A level sensor has to be set by hand at any height beside a glass vessel. Please design the carriage that takes it up and down an upright scale bar.

Datum: the bar's front face, on its centreline. The bar is 16 mm wide and 4 mm thick. A flat plate will close the carriage in front, held by two M3 screws 24 mm apart, and carries the thumb screw that clamps on the bar.

The vessel's wall is 25 mm to the left. The sensor is screwed to the carriage's left side with two M3 screws, one 9 mm above and one 9 mm below its middle. Its body is 14 mm deep, 26 mm high and 6 mm thick, with a hood 2.5 mm long that should end 0.5 mm from the glass. Its axis lies 10 mm behind the datum face.

A case wall stands 36 mm behind the datum, and a control panel begins 21.5 mm to the right. Users read the volume at the carriage's top edge. Quantity: 40 a year.

The gap to the glass sets the width: 25 − 0.5 − 2.5 − 6 = 16 mm from the centreline to the sensor's seat. Made symmetrical, the carriage is 32 mm wide and stays clear of the panel.

A groove 16.2 mm wide and 4.1 mm deep runs up its front and takes the bar with 0.1 mm at each side. The block is 38 mm high, more than twice the bar's width, so it doesn't cock when pushed from one edge. That would tilt the top edge, where the volume is read.

It is 18 mm deep. The sensor's body reaches from 3 to 17 mm behind the datum and so lies fully on the side face, and 18 mm remain to the case wall.

I mill it from 6061-T6 and anodise it. The M3 threads, 7 mm deep, are cut directly in the metal: two in front for the plate and two in the side for the sensor.

The part in build123d (millimetres):

```python
"""Rider. Carries the level sensor along the scale; the origin is on the scale's face."""

from build123d import *

OUTLET_Y = -28
SCALE_W = 16
SCALE_T = 4
SCALE_Y = -36
RIDER_W = 32
RIDER_H = 38
RIDER_DEPTH = 18
RIDER_SCREW = 12
SENSOR_SCREW = 9
PITCH = {2: 0.4, 3: 0.5, 4: 0.7, 5: 0.8, 6: 1, 8: 1.25, 10: 1.5}
CORE = {2: 1.6, 3: 2.5, 4: 3.3, 5: 4.2, 6: 5, 8: 6.8, 10: 8.5}
X = Vector(1, 0, 0)
Y = Vector(0, 1, 0)
SIDES = (-1, 1)
STANDING = (Align.CENTER, Align.CENTER, Align.MIN)


def aim(point, way, across=None):
    """A place at the point, with its z along the way."""
    return Plane(point, x_dir=across, z_dir=way).location


def boss(points, way, d, length, mode=Mode.ADD):
    with Locations(*[aim(p, way) for p in points]):
        Cylinder(d / 2, length, align=STANDING, mode=mode)


def bore(points, way, d, depth):
    boss(points, way, d, depth, Mode.SUBTRACT)


def tap(points, way, d, depth):
    """A blind thread, drilled three pitches deeper."""
    bore(points, way, d, depth)
    bore(points, way, CORE[d], depth + 3 * PITCH[d])


def block(xs, ys, zs, mode=Mode.ADD):
    with Locations(tuple(sum(span) / 2 for span in (xs, ys, zs))):
        Box(*[abs(b - a) for a, b in (xs, ys, zs)], mode=mode)


def about(middle, size):
    return middle - size / 2, middle + size / 2


with BuildPart() as rider:
    with BuildSketch(Plane.XZ):
        RectangleRounded(RIDER_W, RIDER_H, 2)
    extrude(amount=-RIDER_DEPTH)
    block(about(0, SCALE_W + 0.2), (0, SCALE_T + 0.1), about(0, RIDER_H), Mode.SUBTRACT)
    tap([(s * RIDER_SCREW, 0, 0) for s in SIDES], Y, 3, 7)
    tap([(-RIDER_W / 2, OUTLET_Y - SCALE_Y + 2, s * SENSOR_SCREW) for s in SIDES], X, 3, 7)

result = rider.part
```
